A 25 kg quadcopter has two thin decks with crossed members between them. This is the member that runs through from one arm to the opposite one. Dimensions count from its centre, along its axis.

- The decks' inner faces lie 20 mm above and below the axis. Both have 4.1 mm holes on the axis line at 35, 72 and 110 mm each way.
- At each end sits an arm root, whose shoulder is at 141 mm. A square nose, 37.7 mm across with 2 mm corner radii, reaches inward from it to 127 mm.
- Each nose has M3 threads above and below, at 133 mm and 11 mm to either side of the axis.
- Two half-length members butt against its flanks at the middle, 20 mm from the axis.
- A rotor lifts with up to 116 N, 634 mm from the centre, at each end.
- It works outdoors. 100 are needed a year.

The decks fix the height at 40 mm, and the noses ask for a hollow end, so a square tube does the whole job. I take 40 x 40 x 1 mm in 6061. Its inside is 38 mm, which leaves the nose 0.15 mm a side: it slides in, yet uneven thrust passes straight into the tube.

A 1 mm wall is enough. If the beam alone took the full bending, its innermost rivet holes would see 116 N x 0.6 m = 70 N m on 1,820 mm³, or 38 MPa, and the decks help.

It is sawn to 280 mm, which leaves 1 mm before each root's shoulder, so the saw's tolerance never keeps a root from its place. The holes go through top and bottom: 4.1 mm for the rivets, and 3.4 mm for the M3 screws that reach the noses. They are drilled from both sides in a jig.

The model, in CadQuery:

```python
"""Long beam."""

import cadquery as cq

M3_CLEAR = 3.4
RIVET_HOLE = 4.1
BEAM, BEAM_WALL, BEAM_END = 40, 1, 140
BEAM_RIVETS = (35, 72, 110)
HINGE_AT = 219
SPIGOT_SCREWS = [(-86, -11), (-86, 11)]


def shifted(points, x=0, y=0):
    return [(a + x, b + y) for a, b in points]


BEAM_SCREWS = shifted(SPIGOT_SCREWS, HINGE_AT)


def beam_holes(*sides):
    """Places along a beam, and sizes, of the holes for its rivets and for the spigot's screws."""
    holes = [(x, 0, RIVET_HOLE) for x in BEAM_RIVETS] + [(x, y, M3_CLEAR) for x, y in BEAM_SCREWS]
    return [(side * x, y, size) for side in sides for x, y, size in holes]


start = -BEAM_END
holes = beam_holes(-1, 1)

tube = (
    cq.Workplane("YZ")
    .workplane(offset=start)
    .rect(BEAM, BEAM)
    .rect(BEAM - 2 * BEAM_WALL, BEAM - 2 * BEAM_WALL)
    .extrude(BEAM_END - start)
)
for x, y, size in holes:
    tube = tube.cut(cq.Workplane("XY").center(x, y).circle(size / 2).extrude(BEAM, both=True))

result = tube
```
